- Lockable door for a roadside battery box; datum is the middle of its opening, seen from outside, with x toward the lock side.
- Opening: 250 × 200 with R8 corners. A gasket 9 wide surrounds it, and is 3 thick when squeezed.
- Two lift-off hinges have their axis at x = -151, 5 out from the wall. Their upper halves, 10 across and 20 high, stand on y = -75 and +75, with rounded tops, and are welded to the door. The pins are 14 long.
- A standard 19 × 16 cam lock, cam 35 long, has to catch behind the wall beside the opening.
- Shut, the door must not lift off its hinges; open, it must.
- Rain, and thieves after the battery. 600 a year.

A flat plate does it, laser-cut from 1.5 mm DC01: 270 × 220, which laps the opening by 10 and covers the 9 mm gasket. The outline is brushed to a 0.3 break, since hands hold it.

Two 14 × 14 tabs overlap the front edge by 3 and end at x = -146, against the hinge barrels. Each starts 2 above the hinge's split and stops short of the rounded top, so the weld lies on straight barrel.

The lock hole sits at x = 98. The cam then reaches 133, which is 8 behind the wall. Flats 16.2 apart stop the lock from turning.

Against lifting, two 9 mm holes at x = ±100, y = 93.5 take closed pegs that reach into the opening. Their tops lie 2 under its upper edge, so the shut door rises 2 of the pins' 14.

The model, in FreeCAD:

```python
"""Door. Drawn flat about the opening's middle. Two tabs on its front edge are welded to the hinges' upper halves."""

import math

import FreeCAD as App
import Part
from FreeCAD import Vector

EDGE_BREAK, SMALL_HOLE = 0.3, 100  # the door's outline is brushed off on both faces; holes under this girth, for lock and pegs, stay square
OPENING, OPENING_AT = (250, 200), (-40, 137)  # the opening's size, and its middle in the box's own y and z; HINGE_Y and LOCK_Y are in that y too, and the sketch takes the middle off again
DOOR_T = 1.5
DOOR_LAP = 10
DOOR_R = 4
HINGE_D = 10
HINGE_L = 40
HINGE_PITCH = 150
HINGE_Y = OPENING_AT[0] - OPENING[0] / 2 - DOOR_LAP - 16
PEG_PITCH = 200
PEG_GAP = 2
LOCK_D = 19
LOCK_FLATS = 16
LOCK_CAM = 35
LOCK_Y = OPENING_AT[0] + OPENING[0] / 2 - LOCK_CAM + 8
RIVET_HOLE = {4: 6, 6: 9}


def brushed(sheet, t, edge):
    """The sheet of thickness t with its outline and its large openings broken by edge; 0 leaves it as the laser cuts it."""
    if not edge:
        return sheet
    flats = [face for face in sheet.Faces if face.BoundBox.ZLength < t / 2]
    rims = [wire for face in flats for wire in face.Wires if wire.Length > SMALL_HOLE]
    return sheet.makeChamfer(edge, [e for rim in rims for e in rim.Edges])


PEG_SPOTS = [(i * PEG_PITCH / 2, OPENING[1] / 2 - PEG_GAP - RIVET_HOLE[6] / 2) for i in (-1, 1)]
edge = EDGE_BREAK

length, width = OPENING[0] + 2 * DOOR_LAP, OPENING[1] + 2 * DOOR_LAP
door = Part.makeBox(length, width, DOOR_T, Vector(-length / 2, -width / 2, 0))
door = door.makeFillet(DOOR_R, [e for e in door.Edges if e.BoundBox.ZLength > DOOR_T / 2])

tabs = [
    Part.makeBox(14, HINGE_L / 2 - 6, DOOR_T, Vector(HINGE_Y + HINGE_D / 2 - OPENING_AT[0], k * HINGE_PITCH / 2 + 2, 0))
    for k in (-1, 1)
]
door = door.multiFuse(tabs).removeSplitter()

# Lock hole: a circle with two flats
x = LOCK_Y - OPENING_AT[0]
r = LOCK_D / 2 + 0.1
h = (LOCK_FLATS + 0.2) / 2
w = math.sqrt(r**2 - h**2)
lock = Part.Wire([
    Part.Arc(Vector(x + w, -h, 0), Vector(x + r, 0, 0), Vector(x + w, h, 0)).toShape(),
    Part.LineSegment(Vector(x + w, h, 0), Vector(x - w, h, 0)).toShape(),
    Part.Arc(Vector(x - w, h, 0), Vector(x - r, 0, 0), Vector(x - w, -h, 0)).toShape(),
    Part.LineSegment(Vector(x - w, -h, 0), Vector(x + w, -h, 0)).toShape(),
])
door = door.cut(Part.Face(lock).extrude(Vector(0, 0, DOOR_T)))

for px, py in PEG_SPOTS:
    door = door.cut(Part.makeCylinder(RIVET_HOLE[6] / 2, DOOR_T, Vector(px, py, 0)))

result = brushed(door, DOOR_T, edge)
Part.show(result)
```
